Crews swap the 10-litre fuel can of a slope mower on site, with gloves on. The can stands in an open steel holder, and this part keeps it there on 50-degree banks and over bumps. A full can weighs 10.3 kg; allow three times its weight, 300 N, upward.

From the underside of the holder's floor, the can's three handles end at 288 mm. They lie side by side, midway between the holder's walls, and measure 108 mm over the outer two. The holder's outer walls are 172 mm apart over the outside. An M6 stud with a washer and wing nut points outward from each, at 135 mm on the left and 70 mm on the right, both in one upright plane. The part should come off without the nuts being taken off. Petrol, rain and mud get on it. Needed: 200 a year.

Two nuts that only need slackening suggest bayonet slots. Each end of the strap has a slot, open at the bottom, that rises 7 mm to one side of the stud and then turns across to it. Both turn the same way, so the crew slackens the wing nuts, slides the strap 7 mm and lifts it off. When it is home, 8.7 mm of metal below each stud stops it from rising, even with a nut working loose.

The strap is a bridge of 2 mm S235, 30 mm wide. Its inside measures 172 mm between the legs and lies on the handles at 288 mm. The legs differ in length because the studs do. The outer handles press 32 mm inside its corners: 150 N gives 4.8 N m, or 240 MPa on a section modulus of 20 mm³. At that load the bridge may bow slightly, but it stays hooked.

It is laser-cut, folded twice and powder coated.

The part in CadQuery (millimetres):

```python
"""Can strap. Its ends hook over the holder's studs by bayonet slots, where wing nuts clamp them."""

import cadquery as cq

CLEAR = {3: 3.4, 4: 4.5, 5: 5.5, 6: 6.6, 8: 9, 10: 11, 12: 13.5, 16: 17.5}
CAN_W = 165
CAN_HANDLE = 285
HOLDER_T = 3
HOLDER_PLAY = 0.5
STRAP_W = 30
STRAP_T = 2
STRAP_HOOK = 7
STRAP_STUDS = {-1: 135, 1: 70}

HOLDER_Y = CAN_W / 2 + HOLDER_PLAY + HOLDER_T

top = HOLDER_T + CAN_HANDLE
outer_y = HOLDER_Y + STRAP_T
strap = (
    cq.Workplane("YZ")
    .polyline([
        (-HOLDER_Y, STRAP_STUDS[-1] - 12),
        (-HOLDER_Y, top),
        (HOLDER_Y, top),
        (HOLDER_Y, STRAP_STUDS[1] - 12),
        (outer_y, STRAP_STUDS[1] - 12),
        (outer_y, top + STRAP_T),
        (-outer_y, top + STRAP_T),
        (-outer_y, STRAP_STUDS[-1] - 12),
    ])
    .close()
    .extrude(STRAP_W / 2, both=True)
)
# inside of the bends, then outside
strap = strap.edges("|X").edges(">>Z[-2]").fillet(STRAP_T)
strap = strap.edges("|X").edges(">Z").fillet(2 * STRAP_T)

for s, height in STRAP_STUDS.items():
    d = CLEAR[6]
    plane = cq.Workplane("XZ", origin=(0, s * HOLDER_Y, 0))
    seat = plane.center(STRAP_HOOK / 2, height).slot2D(STRAP_HOOK + d, d).extrude(2 * STRAP_T, both=True)
    entry = plane.center(STRAP_HOOK, height - 10).rect(d, 20).extrude(2 * STRAP_T, both=True)
    strap = strap.cut(seat.union(entry))

result = strap
```
